One shaft carries everything that turns in a servo motor. Positions are in mm behind the mounting face; minus is in front.

- Customer's pulley: 14 h6 from -30, key 5 x 5 x 20, M4 in the end. The hub must stop clear of a pilot that ends at -3.
- Lip seal for 15 mm, from -3 to 1.
- Bearings: 15 mm bore, 3 to 14, fixed both ways; 12 mm bore, 105.5 to 113.5, pushed forward by springs.
- Rotor core: 16 mm bore, 23 to 68, with a 3 mm key and a 2.5 mm ring at each end.
- Brake hub: 14 mm bore, 79.5 to 87, key 3 x 3 x 6, 2.0 N m.
- Encoder: 1:10 taper, 9 mm at 121, 10 mm long, M3 centre screw.
- Loads: 3.81 N m peak, 180 N radial at -15, 90 N thrust. Up to 6,000 rpm.
- 20,000 a year.

Every seat is round about one axis, so the shaft is turned from C45 bar and its running seats are ground between centres. C45 also hardens under the seal lip.

The largest diameter is a 19 mm collar between front bearing and core. It stops both, and the rings, core, hub and rear bearing go on from the tail. A groove at the bearing's front face takes a retaining ring, which fixes the shaft the other way. A step at -4.5 stops the pulley 1.5 mm clear of the pilot.

The core's seat is knurled to 16.06 mm, so that it bites without grinding. The hub's seat is ground to 14.016 mm for a light press. All three keyways lie on one side and are milled in one setting.

Strength isn't critical: 3.81 N m gives about 15 MPa on the 11 mm circle left beside the pulley's keyway, and 180 N bends the 15 mm journal with 13 MPa.

The part in build123d (millimetres):

```python
"""Shaft."""

from build123d import *

FRAME = 60
PILOT_H = 3
FRONT_BEARING, REAR_BEARING = (15, 21.4, 35, 11), (12, 17.1, 28, 8)  # 6202, 6001: bore, inner ring, outside, width
FRONT_BEARING_Z, REAR_BEARING_Z = 3, 105.5
FRONT_BEARING_END = FRONT_BEARING_Z + FRONT_BEARING[3]
REAR_BEARING_END = REAR_BEARING_Z + REAR_BEARING[3]
JOURNAL_TIGHT = 0.008
SHAFT_CLIP = (14.3, 1.1, 1)  # DIN 471 15: groove, its width, ring
SHAFT_D, SHAFT_OUT = 13.995, 30  # 14 h6
SHOULDER_Z = -PILOT_H - 1.5  # stops a hub clear of the pilot and the seal
KEY_W = 5
KEY_L = 20
KEY_FLOOR = 4
KEY_TIGHT = 0.02  # P9 keyways
END_THREAD, END_DRILL = 15, 18  # M4 in the tip
COLLAR_D, CORE_SEAT_D, NECK_D, HUB_SEAT_D, TAIL_NECK_D = 19, 16.06, 15.5, 14.016, 13.8  # the core's seat is knurled, the hub's ground to n5
TAPER_D, TAPER_Z, TAPER_L, TAIL_THREAD, TAIL_DRILL = 9, 121, 10, 8, 10  # 1:10 encoder taper with M3
TAIL_Z, TAIL_D = TAPER_Z + TAPER_L, TAPER_D - TAPER_L / 10
STATOR_Z = 23
ROTOR_SHEET = 0.5
ROTOR_SHEETS = 90
CORE_L = ROTOR_SHEET * ROTOR_SHEETS
CORE_KEY_W = 3
CORE_KEY_FLOOR = 7.15
CORE_KEY_Z = STATOR_Z - 0.4
BALANCE_T = 2.5
COLLAR_END, CORE_SEAT_END = STATOR_Z - BALANCE_T, STATOR_Z + CORE_L + BALANCE_T + 0.5
HUB_Z = 79.5
HUB_L = 7.5
HUB_KEY_W, HUB_KEY_L, HUB_KEY_FLOOR = 3, 6, 5.2
HUB_KEY_Z = HUB_Z + HUB_L / 2


def level(z):
    return Plane.XY.offset(z)


def section(*points):
    """Half section (r, z) of something round."""
    with BuildSketch(Plane.XZ) as sketch:
        Polygon(*points, align=None)
    return sketch.sketch


def bore_of(profile):
    return section((0, profile[0][1]), *profile, (0, profile[-1][1]))


def outside_of(profile, r=FRAME):
    return section((r, profile[0][1]), *profile, (r, profile[-1][1]))


def u_slot(centre, width, heading, length=20):
    """A slot that is round about its centre and open toward the heading."""
    with BuildSketch() as sketch:
        with Locations(Pos(*centre) * Rot(0, 0, heading)):
            Circle(width / 2)
            Rectangle(length, width, align=(Align.MIN, Align.CENTER))
    return sketch.sketch


FRONT_JOURNAL_R, REAR_JOURNAL_R = (FRONT_BEARING[0] + JOURNAL_TIGHT) / 2, (REAR_BEARING[0] + JOURNAL_TIGHT) / 2
HUB_SEAT_END, JOURNAL_END = HUB_Z + HUB_L, REAR_BEARING_END + 0.8


def shaft_profile(stock=0):
    """From tip to tail; stock is left on the seats that are ground."""
    tip, seal, hub, rear = SHAFT_D / 2 + stock, FRONT_JOURNAL_R + stock, HUB_SEAT_D / 2 + stock, REAR_JOURNAL_R + stock
    core, taper = CORE_SEAT_D / 2, TAPER_D / 2 + stock
    return [(tip - 0.5, -SHAFT_OUT), (tip, 0.5 - SHAFT_OUT), (tip, SHOULDER_Z), (seal - 0.15, SHOULDER_Z), (seal, SHOULDER_Z + 0.6), (seal, FRONT_BEARING_END),
            (COLLAR_D / 2, FRONT_BEARING_END), (COLLAR_D / 2, COLLAR_END), (core, COLLAR_END), (core, CORE_SEAT_END),
            (NECK_D / 2, CORE_SEAT_END + 1), (NECK_D / 2, HUB_Z), (hub, HUB_Z), (hub, HUB_SEAT_END), (TAIL_NECK_D / 2, HUB_SEAT_END + 1),
            (TAIL_NECK_D / 2, REAR_BEARING_Z), (rear, REAR_BEARING_Z), (rear, REAR_BEARING_END), (rear - 0.4, JOURNAL_END),
            (taper, JOURNAL_END), (taper, TAPER_Z), (TAIL_D / 2 + stock, TAIL_Z)]


def keyway_plane(floor, z):
    return Plane((floor, 0, z), x_dir=(0, 0, 1), z_dir=(1, 0, 0))


groove_d, groove_w, _ = SHAFT_CLIP
with BuildPart() as part:
    revolve(bore_of(shaft_profile()), Axis.Z)
    revolve(outside_of([(groove_d / 2, FRONT_BEARING_Z - groove_w), (groove_d / 2, FRONT_BEARING_Z)]), Axis.Z, mode=Mode.SUBTRACT)
    extrude(keyway_plane(KEY_FLOOR, KEY_L - SHAFT_OUT) * u_slot((-KEY_W / 2, 0), KEY_W - KEY_TIGHT, 180, KEY_L), KEY_W, mode=Mode.SUBTRACT)
    with BuildSketch(keyway_plane(HUB_KEY_FLOOR, HUB_KEY_Z)):
        SlotOverall(HUB_KEY_L - KEY_TIGHT, HUB_KEY_W - KEY_TIGHT)
    extrude(amount=HUB_KEY_W, mode=Mode.SUBTRACT)
    extrude(keyway_plane(CORE_KEY_FLOOR, CORE_KEY_Z) * u_slot((0, 0), CORE_KEY_W, 0, HUB_Z + 1 - CORE_KEY_Z), CORE_KEY_W, mode=Mode.SUBTRACT)
    with Locations(Plane((0, 0, -SHAFT_OUT), z_dir=(0, 0, -1))):
        CounterSinkHole(4 / 2, 2.5, END_THREAD, 60)
        Hole(3.3 / 2, END_DRILL)
    with Locations(level(TAIL_Z)):
        CounterSinkHole(3 / 2, 2, TAIL_THREAD, 60)
        Hole(2.5 / 2, TAIL_DRILL)

result = part.part
```
